A drone's battery pack is strapped on a flat deck 30 mm wide and must neither slide nor rest on the screw heads; design what lies between pack and deck. With x from the centre line and y aft, in mm, two button heads 5.7 mm across and 1.65 mm high stand on the deck at (±10, -12.5). The free length runs from a camera mount ending at y = -93 to an antenna foot starting at y = 62. The deck has 5 mm wide slots centred at x = ±5.6, from y = -85.5 to -79, -74 to -55.5, -51 to -29.5, -0.5 to 6, 11 to 31 and 35.5 to 55.5, which should stay open. A hard landing presses the pack down with 65 N. It is used outdoors, and 3,000 are needed a year.

The screw heads set the thickness. At 2 mm the pad stands 0.35 mm above them, and 65 N over some 3,000 mm² is only 0.02 MPa, so the rubber doesn't squash down to the steel.

EPDM grips the pack and stands sun and weather. A steel-rule die cuts outline and slots in one stroke, which suits a flat soft piece at 3,000 a year.

The pad is 28 mm wide, 1 mm inside the deck's edge on each side, and runs from y = -90.5 to 60 to give the pack the longest seat. It narrows to 12 mm between the two screws and clears each head by 1.15 mm, so the screws can be undone with the pad in place. The slots repeat the deck's, except that the last two on each side become one long slot.

The part in CadQuery (millimetres):

```python
"""Battery pad."""

import cadquery as cq

PAD_T = 2
PAD_EDGE = [(4, -90.5), (8, -88.5), (14, -88.5), (14, -19), (8, -17), (6, -14.5), (6, -10.5), (8, -8), (14, -6), (14, 55), (9, 60)]
DECK_SLOT_X, DECK_SLOT_W, DECK_SLOT_R, PAD_R = 5.6, 5, 1.6, 1
DECK_SLOTS = [(-85.5, -79), (-74, -55.5), (-51, -29.5), (-0.5, 6)]
PAD_SLOTS = DECK_SLOTS + [(11, 55.5)]


def both(*points):
    """Each point of the left side, and its twin on the right."""
    return [(side * x, y) for x, y in points for side in (1, -1)]


def whole(half):
    """A symmetric outline from its left half."""
    return half + [(-x, y) for x, y in reversed(half)]


pad = cq.Workplane("XY").polyline(whole(PAD_EDGE)).close().extrude(PAD_T).edges("|Z").fillet(PAD_R)

for front, rear in PAD_SLOTS:
    slots = (
        cq.Workplane("XY")
        .pushPoints(both((DECK_SLOT_X, (front + rear) / 2)))
        .rect(DECK_SLOT_W, rear - front)
        .extrude(PAD_T)
        .edges("|Z")
        .fillet(DECK_SLOT_R)
    )
    pad = pad.cut(slots)

result = pad
```
